On each side of a 24 g rolling quadcopter, a free wheel turns on a fixed 1.5 mm carbon rod, and a part on the rod has to keep that wheel away from the body. Measured along the rod from the middle of the aircraft, the body's end face is at 15.2 and the wheel's 3.4 mm sleeve begins at 43.0, where it needs 0.2 of free play. A knock on the far wheel must not drive the rod through the body, and the part must not enter the 3.2 mm pocket in the wheel's outer face, so that a reversed wheel shows up at once. Two go in each aircraft, 200,000 a year, and the assembly line has hand presses and glue dispensers.

Because the rod must not slide through the body, this has to be a shoulder fixed to the rod and not a loose sleeve. A plain tube glued along its whole length does it. It is 27.3 long and sits from 15.5 to 42.8: 0.2 short of the wheel's sleeve and 0.3 short of the body, which it meets only when the rod is pushed.

The outside is 3.4, the same as the sleeve it faces and too wide for the 3.2 pocket. The 1.6 bore leaves 0.05 all round for glue.

I saw it from extruded ABS tube. Moulding would need a core 1.6 thick and 27 long, which the melt could bend; extruded tube has no core pin and no draft. Each piece weighs about 0.2 g.

The part in OpenSCAD (millimetres):

```openscad
// Spacer. z runs outward along the rod from the end by the body, which sits 15.5 from the middle of the aircraft.

$fn = 96;

spacer_d = 3.4;
spacer_length = 27.3;
spacer_bore = 1.6;

linear_extrude(height = spacer_length)
    difference() {
        circle(d = spacer_d);
        circle(d = spacer_bore);
    }
```
